The lower front of a peristaltic pump head needs a visible finishing plate, which is wiped with wet cloths. It lies on the pump's front plate and should follow that plate's outline below the rotor axis: 64 mm wide at the foot, 54 mm below the axis, and swelling to 71 mm at 13 mm below it. A bearing boss, 18 mm across, stands 2 mm proud on the axis. Two M4 cap screws with 7 mm heads, 28 mm left and right of the axis and 13 mm below it, pass through both plates into the tie rods behind. The shelf is 54.5 mm below the axis. The plate carries only the clamping force of those screws. Twenty are needed a year.

A flat plate under the two existing screws needs no fixings of its own. I cut it by laser from 4 mm 5052, tumble the edges and powder coat it.

Its sides follow the front plate. Its top edge is 4 mm below the rotor axis, with a round notch of 19 mm radius about the axis. That leaves 10 mm of clear ring round the 18 mm boss, so the boss's 2 mm of height never matters. The corners where the notch meets the top edge are rounded to 6 mm, which also suits the coating.

The 4.5 mm screw holes keep 9.6 mm of metal toward the notch and 5.2 mm toward the side, enough for the 7 mm heads to bear fully.

The model, in OpenSCAD:

```openscad
// Pump face.

$fn = 96;

PUMP_HALF = 35.5;
PUMP_FOOT = 32;
PUMP_LOW = 54;
PUMP_BACK_TOP = 38;
FACE_T = 4;
FACE_NOTCH = 19;
FACE_TOP = -4;
CORNER_R = 2.5;
NOTCH_R = 6;
TIES = [[-28, -13], [28, -13]];
CLEAR_4 = 4.5;  // clearance hole for M4
eps = 0.01;

// Centre of the circle through three points.
function arc_centre(a, b, c) =
    let (u = b - a, v = c - a, d = 2 * (u.x * v.y - u.y * v.x))
    a + [v.y * (u * u) - u.y * (v * v), u.x * (v * v) - v.x * (u * u)] / d;

// Points from a to c, on the arc through b, which bulges toward +x.
function arc_points(a, b, c, steps = 48) =
    let (
        m = arc_centre(a, b, c),
        r = norm(a - m),
        from = atan2(a.y - m.y, a.x - m.x),
        to = atan2(c.y - m.y, c.x - m.x)
    )
    [for (i = [0:steps]) let (t = from + (to - from) * i / steps) m + r * [cos(t), sin(t)]];

// Holes that start at points, in a face at height z that looks up.
module holes(points, d, depth, z) {
    for (p = points)
        translate([p.x, p.y, z - depth - eps])
            cylinder(d = d, h = depth + 2 * eps);
}

// Barrel sides, which are widest at the tie rods.
module pump_outline() {
    side = arc_points(
        [PUMP_FOOT, -PUMP_LOW],
        [PUMP_HALF, TIES[0].y],
        [PUMP_FOOT + 1, PUMP_BACK_TOP]
    );
    polygon(concat(
        side,
        [for (i = [len(side) - 1:-1:0]) [-side[i].x, side[i].y]]
    ));
}

// Everything above the face, with the round notch blended into its top edge.
module notch() {
    offset(r = -NOTCH_R) offset(delta = NOTCH_R) {
        circle(FACE_NOTCH);
        translate([-2 * PUMP_HALF, FACE_TOP])
            square([4 * PUMP_HALF, PUMP_BACK_TOP - FACE_TOP + 10]);
    }
}

difference() {
    linear_extrude(FACE_T)
        offset(r = CORNER_R) offset(delta = -CORNER_R)
            difference() {
                pump_outline();
                notch();
            }
    holes(TIES, CLEAR_4, FACE_T, FACE_T);
}
```
